- Floor of an operator's cabin that is built apart and then landed on a finished steel deck. 6 a year.
- Datum: the rear left corner; x right, y forward.
- Walls and corner posts follow (0, 0), (1650, 0), (1650, 935), (1460, 1380), (0, 1380).
- Bolts through floor and deck:
  - cabin, M12, at x 115 and 1315, y 110 and 1210;
  - control cabinet, M12, at x 240 and 400, y 270 and 970;
  - seat, M12, on a 240 square about (1062, 898), turned 25.5 degrees;
  - desk, M8, at (1386, 763), (1576, 854), (1162, 1235), (1352, 1325).
- Cables rise through an opening of 160 x 360 about (215, 620), edged with a rubber strip.
- Load: a seated operator, 1 kN. The deck below supports the whole area.

The deck does the carrying, and the heavy items bolt through to it. The floor only has to close the cabin, hold the posts in place while it is welded and survive the lift. A flat sheet of 3 mm S235 is enough, with no ribs that would keep it off the deck.

I cut outline, holes and cable opening in one laser program. The sheet then serves as the template for the posts, and its bolt pattern agrees with the deck's without marking out. The M12 holes are 13.5 and the M8 holes 9, which takes up the difference between two welded structures.

One cabin bolt departs from the brief. At (1315, 110) it would stand in the middle of the doorway, which runs from x 1025 to 1599 in the rear wall, and its head is 7.5 high, so that people could trip on it. I put it at (900, 110), where its head is 115 clear of the doorway. The deck's designer is asked to move the deck's 13.5 hole from (1315, 110) to (900, 110) too, before the sheets are cut, as until then the two patterns differ in this hole; the nearest joist under the deck ends at x 810, so the nut has room.

The cable opening has corners of radius 30, so that the rubber strip bends round them. Its edges and the outline are broken by 0.3, because hands and cables pass there.

The model, in CadQuery:

```python
"""Cabin floor. x and y are the whole machine's: the floor's rear left corner lies at x -2915, y -200, and its underside on z = 0."""

import math
import cadquery as cq

T3 = 3.04
EDGE_BREAK = 0.3  # all cut edges are broken at the bench; it is drawn on the open panels, and on cut-outs that a hand passes
CABIN_TUBE = (50.8, 50.8, 2.5)
CLEAR = {3: 3.2, 5: 5.5, 8: 9, 12: 13.5, 16: 17.5, 20: 22}
CABIN_X = (-2915, -1265)
CABIN_Y = (-200, 1180)
BAY_Y = 730
BAY_IN = 190
CABIN_PLAN = [(CABIN_X[0], CABIN_Y[0]), (CABIN_X[1], CABIN_Y[0]), (CABIN_X[1], BAY_Y + 5), (CABIN_X[1] - BAY_IN, CABIN_Y[1]), (CABIN_X[0], CABIN_Y[1])]
POST = CABIN_TUBE[0]
BAY_RUN = CABIN_Y[1] - POST - BAY_Y
BAY_ANGLE = math.degrees(math.atan2(BAY_IN, BAY_RUN))
CABIN_BOLTS = [(-2800, -90), (-2800, 1010), (-2015, -90), (-1600, 1010)]  # the third stands beside the doorway, so that nobody trips on it
CABINET = (800, 1800, 400)
CABINET_AT = (-2855, 420)
CABLE_HOLE = (160, 360)
CABLE_WAY = (-2700, 420)
DESK = (560, 250, 910)
DESK_OFF = 340
DESK_FOOT_W = 38
DESK_BOLTS = 210
SEAT_AT = (-1853, 698)
SEAT_BOLTS = 240


def operator():
    """A workplane on the floor's underside, centred on the seat and turned with it."""
    return cq.Workplane("XY", origin=(*SEAT_AT, 0)).transformed(rotate=(0, 0, BAY_ANGLE - 90))


cable_way = (
    cq.Workplane("XY", origin=(*CABLE_WAY, 0))
    .box(*CABLE_HOLE, T3, centered=(True, True, False))
    .edges("|Z")
    .fillet(30)
)

cabin_holes = cq.Workplane("XY").pushPoints(CABIN_BOLTS).circle(CLEAR[12] / 2).extrude(T3)
cabinet_holes = (
    cq.Workplane("XY", origin=(CABINET_AT[0] + CABINET[2] / 2 + 60, CABINET_AT[1], 0))
    .rarray(160, 700, 2, 2)
    .circle(CLEAR[12] / 2)
    .extrude(T3)
)
seat_holes = operator().rarray(SEAT_BOLTS, SEAT_BOLTS, 2, 2).circle(CLEAR[12] / 2).extrude(T3)
desk_foot_holes = (
    operator()
    .center(0, DESK_OFF)
    .rarray(DESK[0] - DESK_FOOT_W, DESK_BOLTS, 2, 2)
    .circle(CLEAR[8] / 2)
    .extrude(T3)
)

# The outline and the cable way are broken on both sides; the bolt holes stay sharp.
result = (
    cq.Workplane("XY")
    .polyline(CABIN_PLAN)
    .close()
    .extrude(T3)
    .cut(cable_way)
    .faces("|Z")
    .edges()
    .chamfer(EDGE_BREAK)
    .cut(cabin_holes)
    .cut(cabinet_holes)
    .cut(seat_holes)
    .cut(desk_foot_holes)
)
```
